- Sets the distance between a bearing and the plate that holds its axle. It serves belt idlers and a gear wheel alike.
- Datum: the face of the bearing's inner ring, 35 mm inside and 48 mm outside. The plate's face is parallel to it, 21 mm away.
- The 35 mm axle passes through both. Its nut clamps the stack with 60 kN.
- The plate is aluminium at the idlers and steel at the wheel.
- Turning parts surround the ring. Outside a diameter of 63 mm they stand up to 3 mm past its face.
- Belt or tooth forces of up to 24 kN pull sideways on the axle and try to rock it in the plate.
- 72 a year.

The two ends want opposite things. At the bearing, the collar may touch only the inner ring. At the plate, it should be as wide as possible to keep the axle from rocking.

So it has a nose of 44.45 mm and a foot of 69.85 mm. The nose is 5 mm long, which holds the foot 2 mm clear of the parts that stand 3 mm proud. The remaining 16 mm is solid foot, stiff enough to spread the load.

On the plate, 60 kN over about 2,680 mm² gives 22 MPa. A straight bush of the nose's size would press 138 MPa into the aluminium before any sideways pull is added.

It is turned from C45 bright bar with a 35.5 mm bore that slides over the axle, then blackened. One collar suits both places.

The part in FreeCAD (millimetres):

```python
"""Collar."""

import FreeCAD as App
import Part
from FreeCAD import Vector

LEAD_IN = 0.5
DECK_Z = 2336
BELT_Z = 2235
PULLEY_W = 160
PULLEY_Z = BELT_Z - PULLEY_W / 2
IDLER_BEARING_BORE = 35  # 6207
COLLAR_D, COLLAR_L = 44.45, DECK_Z - PULLEY_Z - PULLEY_W
COLLAR_FOOT = 69.85
COLLAR_NOSE = 5

nose_r = COLLAR_D / 2
foot_r = COLLAR_FOOT / 2
bore_r = (IDLER_BEARING_BORE + 0.5) / 2

# (radius, z) around the half section, with a lead-in chamfer on each end and each shoulder that stands out
points = [
    (nose_r - LEAD_IN, 0),
    (nose_r, LEAD_IN),
    (nose_r, COLLAR_NOSE),
    (foot_r - LEAD_IN, COLLAR_NOSE),
    (foot_r, COLLAR_NOSE + LEAD_IN),
    (foot_r, COLLAR_L - LEAD_IN),
    (foot_r - LEAD_IN, COLLAR_L),
    (bore_r + LEAD_IN, COLLAR_L),
    (bore_r, COLLAR_L - LEAD_IN),
    (bore_r, LEAD_IN),
    (bore_r + LEAD_IN, 0),
]

half_section = Part.Face(Part.makePolygon([Vector(r, 0, z) for r, z in points + points[:1]]))

result = half_section.revolve(Vector(0, 0, 0), Vector(0, 0, 1), 360)
Part.show(result)
```
